When a safe's batteries are flat, a key lock must lift the plunger that blocks the bolts. This cam sits on the lock's plug. Datum: the lock's axis, seen from the front; x right, y up; depth from the door's back; mm.

- Plug: 7 mm square tail with 1 mm corner radii, from depth 12.2 to 14.5, with an M4 screw and washer. The key turns it 90 degrees anticlockwise.
- Plunger: carries a level disc, 20 in diameter, centred at x 19, depth 20, with its underside at y 15.5 at rest.
- Lift: more than 4, less than 6, against about 1 N.
- The key must stay turned when let go, as the user then needs that hand.
- A moving plate's edge passes at depth 16, y 7.5 to 10, just above the screw's head.
- 20,000 a year.

The load is tiny, so the shape is all about the end of the turn. If the disc rested on a slope, its spring would turn the key back. The cam's end is therefore an arc about the lock's own axis: the disc's push points at the axis and turns nothing.

The cam is 2.5 mm thick and ends at depth 14.7, 1.3 mm before the passing plate. There the disc's rim lies 10.5 mm right of the axis. For a lift of 5.5 mm it must be 21 mm up, so the arc's radius is √(10.5² + 21²) = 23.5 mm, at 63.4 degrees. Ninety degrees earlier, the blade rests 26.6 degrees below horizontal, clear of the disc.

The blade is 14 mm wide, which leaves some arc either side of the contact for a key not fully turned. Its corners have a 3 mm radius, to slide under the rim. An 18 mm hub surrounds the square hole, which has 0.1 mm of play. The cam is DC01, blanked and pierced in one stroke and zinc plated.

CAD program (CadQuery, mm):

```python
"""Override cam, as it lies before the key is turned.

Origin on the lock's axis; x right, y up, z toward the front. z = 0 is the face at depth 14.7.
"""

from math import atan2, degrees, hypot, sqrt
import cadquery as cq

DOOR_T = 4
LOCK_X = -22
SQUARE = 7
SQUARE_R = 1
SEAT_PLAY = 0.1
PLUNGER_X = -3
PLUNGER_AT = 20
KEY_LIFT = 5.5
DISC_D = 20
DISC_Y = 15.5
LOCK_L = 16
CAM_HUB, CAM_W, CAM_T, CAM_AT, KEY_TURN = 9, 14, 2.5, LOCK_L - DOOR_T + 0.2, 90
DWELL = PLUNGER_X - LOCK_X - sqrt((DISC_D / 2) ** 2 - (PLUNGER_AT - CAM_AT - CAM_T) ** 2), DISC_Y + KEY_LIFT
CAM_R, CAM_REST = hypot(*DWELL), degrees(atan2(DWELL[1], DWELL[0])) - KEY_TURN

corner_x = sqrt(CAM_R**2 - (CAM_W / 2) ** 2)

blade = (
    cq.Workplane("XY")
    .moveTo(0, -CAM_W / 2)
    .lineTo(corner_x, -CAM_W / 2)
    .threePointArc((CAM_R, 0), (corner_x, CAM_W / 2))
    .lineTo(0, CAM_W / 2)
    .close()
    .extrude(CAM_T)
    .edges("|Z")
    .edges(">X")
    .fillet(3)
    .rotate((0, 0, 0), (0, 0, 1), CAM_REST)
)

hub = cq.Workplane("XY").circle(CAM_HUB).extrude(CAM_T)

seat = (
    cq.Workplane("XY")
    .rect(SQUARE + SEAT_PLAY, SQUARE + SEAT_PLAY)
    .extrude(CAM_T)
    .edges("|Z")
    .fillet(SQUARE_R)
)

result = blade.union(hub).cut(seat)
```
